We need a watertight cover for the camera that looks down through a vehicle's deck. The origin is the centre of the pod's lower face, z up.

Below that face lie a flat 6 mm window, cut to the pod's outline, and the 3 mm deck. M3 × 16 screws come up through both on a 49 mm circle, at 45 degrees to the vehicle's axis. The camera is round: a body 33.8 mm across from z = 6 to 14, with its lens reaching down to z = 1 and a 4 mm socket on its back. Its cable arrives from starboard through an M10 × 1.5 gland, with a head 18 mm across and 10 mm of thread. The cores need a slack loop behind the camera.

Working depth is 10 m, so 0.1 MPa outside. Quantity: one a year.

Everything here is round except the cable entry, so the pod is a cup turned from 6061 bar, then milled for the port, groove and threads.

The mouth is bored 34 mm for 14 mm of depth. The bore then steps to 32 mm, and that shoulder seats the camera's back. It goes on to z = 38, which leaves 24 mm for the socket and the loop. The outside is 58 mm across, so the 49 mm screw circle has metal on both sides.

A face groove 1.5 mm deep takes a 37 × 2 O-ring with a squeeze of 25 per cent, inside the screws. The M3 threads are blind and 9 mm deep; the screws use 16 - 6 - 3 = 7 mm.

The gland needs a flat seat, so one is milled 27 mm from the axis, 21 mm wide and 20 mm high. From there to the bore is 11 mm of wall, enough for all 10 mm of thread. The domed top is at least 5.9 mm thick over the bore, far more than 0.1 MPa needs.

CAD program (FreeCAD, mm):

```python
"""Camera pod."""

import math
import FreeCAD as App
import Part
from FreeCAD import Vector

DOME_D = 58
DOME_WALL_H = 39
DOME_H = 46
DOME_SEAT_D, DOME_SEAT_L, DOME_BORE, DOME_DEPTH = 34, 14, 32, 38
DOME_GROOVE_D, DOME_GROOVE_W, DOME_GROOVE_H, DOME_PCD, DOME_TAP = 39.4, 2.8, 1.5, 49, 9
DOME_FLAT = 27
DOME_FLAT_L = 20
DOME_PORT_Z = 24


def polar(radius, angle):
    return radius * math.cos(math.radians(angle)), radius * math.sin(math.radians(angle))


DOME_HOLES = [polar(DOME_PCD / 2, a) for a in range(45, 360, 90)]

r = DOME_D / 2
crown_h = DOME_H - DOME_WALL_H
crown_r = (r**2 + crown_h**2) / (2 * crown_h)

pod = Part.makeCylinder(r, DOME_H).common(Part.makeSphere(crown_r, Vector(0, 0, DOME_H - crown_r)))
pod = pod.cut(Part.makeCylinder(DOME_BORE / 2, DOME_DEPTH))
pod = pod.cut(Part.makeCylinder(DOME_SEAT_D / 2, DOME_SEAT_L))

groove = Part.makeCylinder((DOME_GROOVE_D + DOME_GROOVE_W) / 2, DOME_GROOVE_H).cut(
    Part.makeCylinder((DOME_GROOVE_D - DOME_GROOVE_W) / 2, DOME_GROOVE_H)
)
pod = pod.cut(groove)

for x, y in DOME_HOLES:
    pod = pod.cut(Part.makeCylinder(3 / 2, DOME_TAP, Vector(x, y, 0)))  # M3

pod = pod.cut(Part.makeBox(DOME_D, 5, DOME_FLAT_L, Vector(-r, DOME_FLAT, DOME_PORT_Z - DOME_FLAT_L / 2)))
pod = pod.cut(
    Part.makeCylinder(10 / 2, DOME_FLAT, Vector(0, DOME_FLAT, DOME_PORT_Z), Vector(0, -1, 0))
)  # M10 penetrator

result = pod.removeSplitter()
Part.show(result)
```
